- Purpose: backs the lower corner of a 3 mm side skirt where it narrows beside a wheel arch, on a pumping robot.
- Datum: the face of a 30 mm square corner post, at the height of this part's axis. The part is welded there and reaches toward the wheel.
- The arch is cut to a radius of 435 mm about a point 522 mm from the post and 55 mm below the axis. Nothing may show inside the arch.
- The skirt's M6 screw sits 60 mm from the post, on the axis, and goes in from outside only.
- The skirt's lower edge is 15 mm below the axis.
- Load: a 500 N kick at the screw. Wet and muddy; 240 a year.

At this height the arch's edge lies about 90 mm from the post. A stub of 80 mm stays hidden by nearly 9 mm at its closest corner, and still reaches 20 mm past the screw.

The section is 30 × 30 × 3 in S235. It matches the post for welding, and its underside lies level with the skirt's edge. A 9 mm hole, 20 mm from the free end, takes a blind rivet nut, as there is no access behind the wall.

The kick bends the stub at its weld: 500 N × 60 mm = 30 N m over 2.45 cm³, or 12 MPa. Two square cuts and one drilled hole complete it.

CAD program (CadQuery, mm):

```python
"""Skirt stub, along z: its free end lies on z = 0 and its welded end, at the post, on z = 80; the skirt lies on its +x side."""

import cadquery as cq

RIVET_HOLE = 9

HALF_LENGTH = 1315
SKIN_T = 3
HULL_X = HALF_LENGTH - SKIN_T
TUBE, TUBE_WALL = 30, 3
STUB_X = 1202
STUB_SCREW_X = 1222


def box_tube(section, length):
    """Box section along z."""
    w, h, wall = section
    bore = (
        cq.Workplane("XY")
        .rect(w - 2 * wall, h - 2 * wall)
        .extrude(length)
        .edges("|Z")
        .fillet(wall / 2)
    )
    return (
        cq.Workplane("XY")
        .rect(w, h)
        .extrude(length)
        .edges("|Z")
        .fillet(1.5 * wall)
        .cut(bore)
    )


def side_hole(z):
    """For a rivet nut in the outer wall of a fender tube."""
    return (
        cq.Workplane("YZ", origin=(TUBE / 2, 0, z))
        .circle(RIVET_HOLE / 2)
        .extrude(-TUBE_WALL)
    )


FENDER_TUBE = (TUBE, TUBE, TUBE_WALL)

result = box_tube(FENDER_TUBE, HULL_X - TUBE - STUB_X).cut(side_hole(STUB_SCREW_X - STUB_X))
```
